Design the support on which the lower run of a cable chain lies behind a moving gantry. Measure x from the chain's fixed end, along the run.

The chain is 110 mm wide and 50 mm high. Its end link is held by two M5 screws from below, at x = 15 and 27.5 mm either side of the middle. At full travel the outside of the chain's loop reaches x = 1,483. Cables enter from behind the fixed end.

Two steel brackets carry the support, at x = 140 and 1,310; each is 8 mm thick with a flat top 140 mm wide. Allow 10 kg a metre for the filled chain, which must not wander sideways as it rolls out. Wood dust settles everywhere. We build 80 a year.

A channel does both jobs: its floor carries the chain and its sides keep it in line. I take S235 channel, 140 wide, 40 high and 5 thick, sawn to length and drilled. The inside is 130 mm wide, which leaves 10 mm on each side of the chain. The sides rise 35 mm from the floor, below the chain's 50 mm, so it rolls in and out freely.

The length is 1,540 mm, from 60 mm behind the fixed end to x = 1,480, almost under the outermost point of the loop. Two 5.5 mm holes take the end link's screws from below.

Between the brackets the span is 1,170 mm. Chain and channel together weigh at most about 0.18 N/mm and bend it by 5wL⁴/384EI = 0.16 mm. With the loop at midspan, its 0.37 m of chain and half of the 0.82 m that hangs free above add about 76 N, and PL³/48EI = 0.09 mm. That makes 0.25 mm at most, so no third bracket is needed. The channel is welded to the brackets and painted with them.

The model, in build123d:

```python
"""Chain trough. x = 0 is its end, 60 mm behind the chain's fixed end, and z = 0 is its underside.
TROUGH_X and X_CHAIN_END count from the middle of the machine's bed."""

from build123d import *

CLEAR = {3: 3.4, 4: 4.5, 5: 5.5, 6: 6.6, 8: 9, 10: 11}
X_CHAIN = (50, 110, 60)
X_CHAIN_END = 240
TROUGH = (140, 40, 5)
TROUGH_X = (180, 1720)
UP = (0, 0, 1)
HIGH = (Align.CENTER, Align.CENTER, Align.MAX)


def facing(point, way):
    return Location(Plane(origin=point, z_dir=way))


def drill(points, way, d, depth):
    """Holes in a face that looks toward way."""
    with Locations(*[facing(p, way) for p in points]):
        Cylinder(d / 2, depth, align=HIGH, mode=Mode.SUBTRACT)


def outline(plane, points, radius=0):
    with BuildSketch(plane) as sketch:
        Polygon(*points, align=None)
        if radius:
            fillet(sketch.vertices(), radius)
    return sketch.sketch


def chain_holes(size):
    """Where a chain's end link is screwed down: along it from the end, and across."""
    return [(size[2] / 4, side * size[1] / 4) for side in (-1, 1)]


w, h, wall = TROUGH
with BuildPart() as trough:
    extrude(outline(Plane.YZ, [(-w / 2, 0), (w / 2, 0), (w / 2, h), (w / 2 - wall, h), (w / 2 - wall, wall), (wall - w / 2, wall), (wall - w / 2, h), (-w / 2, h)]), amount=TROUGH_X[1] - TROUGH_X[0])
    drill([(X_CHAIN_END - TROUGH_X[0] + x, y, wall) for x, y in chain_holes(X_CHAIN)], UP, CLEAR[5], wall)

result = trough.part
```
